A small slip clutch in a robot's brake needs a plate between its spring and its upper friction washer.

Requirements:
- It slides on a Ø40 hub that has two flats 38 mm apart, and must turn with the hub.
- The friction washer below is 40.4 mm inside, 47 mm outside and only 0.5 mm thick. Nothing may stand out past it.
- The wave spring above touches at four points and presses with 80 or 133 N, depending on the joint.
- Clutch torque is 2 N m at most, half of it through this plate.
- As the washers wear, the plate must follow them down without sticking.
- There is 2.8 mm for plate and spring together, and the spring needs 1.8 mm of it.
- The clutch runs dry.

We expect to use 600 a year.

It is a flat washer with a shaped hole, so I cut it by laser from 1 mm 304 sheet. That is exactly the height the spring leaves, and it spreads each of the spring's four contact points over some 7 mm of the thin friction washer. The points lie 34 mm apart, so the washer is still loaded in four patches, but with 33 N on 7 x 3.3 mm, or about 1.4 MPa, which it can bear in a clutch that seldom slips. The laser can leave a burr, and the plate's edges lie right on the washer's rims, so both faces must be deburred before the plate goes in.

The outside is Ø47, level with the washer. The hole is Ø40.4 with two flats 38.4 mm apart, each with about 6 mm of useful length either side of its middle. The plate's share of 1 N m then becomes a couple of roughly 1 / 0.012 = 83 N at the flats' ends, which 1 mm of steel carries easily.

The play of 0.4 mm across the hole lets the plate slide down freely as the washers wear. Corners of 0.5 mm radius round off the ends of the flats.

CAD program (FreeCAD, mm):

```python
"""Large pressure plate."""

import FreeCAD as App
import Part
from FreeCAD import Vector

PRESSURE_PLATE = 1
CLUTCH_PLAY = 0.4
FLAT = 1

hub = 40
clutch = hub + 7


def pressure_plate_bore():
    width = hub + CLUTCH_PLAY - 2 * FLAT
    bore = Part.makeCylinder(width / 2 + FLAT, PRESSURE_PLATE)
    bore = bore.rotated(Vector(0, 0, 0), Vector(0, 0, 1), 90)  # the seam falls outside the flats
    bore = bore.common(Part.makeBox(clutch, width, PRESSURE_PLATE, Vector(-clutch / 2, -width / 2, 0)))
    corners = [e for e in bore.Edges if abs(e.CenterOfMass.z - PRESSURE_PLATE / 2) < 1e-4]
    return bore.makeFillet(0.5, corners)


plate = Part.makeCylinder(clutch / 2, PRESSURE_PLATE)
plate = plate.cut(pressure_plate_bore())

result = plate
Part.show(result)
```
